Inside the head of a surgical clip applier, this piece turns a rod's push into the closing of two jaws. Its datum is the plane of the jaws' cam slots at rest, on the shaft's axis, measured toward the hand. The jaw tails lie 0.65 to 2.49 mm either side of the mid-plane, each with a slot 3.1 mm wide; seen from the hand, the left slot is centred 1.2 mm above the axis, the right one 1.2 mm below. They run in a clevis slot 5 mm wide that ends at 5 mm, where a 6 mm bore takes over. The rod is 3 mm across, threaded M3 × 0.5 with a 2.3 mm point 2 mm long, and its front end must come to 10.5 mm. The piece moves 4.35 mm forward under up to 900 N, 13/22 of it on one jaw, whose slot lies as flat as 27° to the push. Flushing water must get past. 1,500 a year, steamed at 134 °C.

The slots rub hard on small contacts, so this is 420 stainless, turned, milled and hardened.

A 1.2 mm tongue goes between the tails and carries a boss on each side, 3 mm across and 1.85 mm long, set 1.2 mm above and below the axis. They are one piece with the tongue, so no loose pin can drop out. The worse boss takes 900 × 13/22 / sin 27° ≈ 1,170 N, or 166 MPa in shear. The tongue is 7.6 mm high at the bosses and backs them fully.

Behind it a 5.9 mm shank slides in the 6 mm bore and keeps the push straight. Flats 4.6 mm apart let the water by.

The rod's socket opens at 16 mm and is 5.5 mm deep. The rod's point bottoms on its floor, so the push doesn't pass through the thread and the length is fixed without adjustment.

CAD program (OpenSCAD, mm):

```openscad
// Drive tip.

$fn = 96;

SHAFT_D = 10;
EDGE = 0.3;  // chamfer of turned ends
CAM_Y = 1.2;
CAM_D = 3;
ROD_D = 3;
ROD_PITCH = 0.5;
ROD_IN = 5.5;
ROD_TAPPED = 4.7;
TIP_D = 5.9;
TIP_HEAD_D = 7.6;
TIP_NOSE = 2;
TIP_TONGUE_T = 1.2;
TIP_SHANK_FROM = 8;
TIP_L = 16;
TIP_FLATS = 4.6;
TIP_BOSSES = 4.9;
eps = 0.01;

// A solid of revolution about X from [place, diameter] pairs.
module turned(outline) {
    rotate([0, 90, 0])
        rotate_extrude()
            polygon([for (p = outline) [p[1] / 2, p[0]]]);
}

module rod_socket(start) {
    translate([start + eps, 0, 0])
        rotate([0, -90, 0]) {
            cylinder(h = ROD_TAPPED + eps, d = ROD_D);
            cylinder(h = ROD_IN + eps, d = ROD_D - ROD_PITCH);
        }
}

difference() {
    union() {
        difference() {
            intersection() {
                turned([
                    [-TIP_NOSE, 0],
                    [-TIP_NOSE, TIP_HEAD_D],
                    [TIP_NOSE, TIP_HEAD_D],
                    [TIP_NOSE + 1, TIP_D],
                    [TIP_L - EDGE, TIP_D],
                    [TIP_L, TIP_D - 2 * EDGE],
                    [TIP_L, 0]
                ]);
                cube([3 * TIP_L, SHAFT_D, TIP_FLATS], center = true);  // flats pass the flushing water
            }

            for (side = [1, -1])
                translate([TIP_SHANK_FROM - TIP_L / 2, 0, side * (TIP_TONGUE_T + TIP_D) / 2])
                    cube([TIP_L, SHAFT_D, TIP_D], center = true);
        }

        for (side = [1, -1])
            translate([0, side * CAM_Y, side * TIP_BOSSES / 4])
                cylinder(h = TIP_BOSSES / 2, d = CAM_D, center = true);
    }

    rod_socket(TIP_L);
}
```
